- Small guide at the lower end of a sliding camera pole. It steadies the pole and keeps it from being pulled out.
- Datum: the sliding pole's lower end, z = 0.
- The pole is 14 mm across, tapered to 13 mm at its end, with a groove of 13.2 mm diameter from z = 2 to z = 12.2.
- It slides in a steel tube of 16 mm bore, by hand, over 146 mm.
- At the top of travel this part must stop against a ring of 14 mm bore and 17.1 mm outside diameter that sits on the tube's end.
- Sideways load: up to 60 N, at the top of travel.
- Fitted without tools, never oiled.
- 1,500 a year.

The guide has to pass over a 14 mm pole and then sit in a 13.2 mm groove, so it must spring. Acetal does that, and slides dry on steel. It is turned and bored from rod, then slit.

The bore is 13.25 mm. Going over the pole it grows by 0.75 mm, which opens the 1.5 mm slit by about 2.4 mm; the 1.2 mm wall bends that far easily. The pole's tapered end spreads it.

It is 10 mm long in a 10.2 mm groove, so it hardly moves along the pole. The outside is 15.7 mm: 0.3 mm of play in the tube, and still wide enough to catch under the 14 mm ring at the top. There 60 N over 15.7 × 10 mm is only 0.4 MPa.

The model, in build123d:

```python
"""Pole guide. A slit ring, sprung into the sliding pole's groove; it steadies that pole and stops it under the ring on the tube's end.
z = 0 is the guide's lower face, which lies 2.1 above the pole's lower end."""

from build123d import *

POLE_D = 20
POLE_WALL = 2
SLIDE_D = 14
CUT = Mode.SUBTRACT


def block(x0, x1, y0, y1, z0, z1, mode=Mode.ADD):
    with Locations((x0, y0, z0)):
        Box(x1 - x0, y1 - y0, z1 - z0, align=Align.MIN, mode=mode)


def outline(points, plane=Plane.XY, radius=0):
    with BuildSketch(plane, mode=Mode.PRIVATE) as section:
        with BuildLine():
            Polyline(*points, close=True)
        make_face()
        if radius:
            fillet(section.vertices(), radius)
    return section.sketch


def turned(profile, mode=Mode.ADD):
    """A profile of (radius, z) turned about z in the open part."""
    revolve(outline(profile, Plane.XZ), Axis.Z, mode=mode)


def revolved(profile):
    with BuildPart() as part:
        turned(profile)
    return part.part


def make_ring(bore, d, high):
    return revolved([(bore / 2, 0), (d / 2, 0), (d / 2, high), (bore / 2, high)])


GROOVE_D = SLIDE_D - 0.8
GUIDE_L = 10
GUIDE_SLIT = 1.5
GUIDE_D, GUIDE_BORE = POLE_D - 2 * POLE_WALL - 0.3, GROOVE_D + 0.05

with BuildPart() as part:
    add(make_ring(GUIDE_BORE, GUIDE_D, GUIDE_L))
    block(0, POLE_D, -GUIDE_SLIT / 2, GUIDE_SLIT / 2, 0, GUIDE_L, CUT)

result = part.part
```
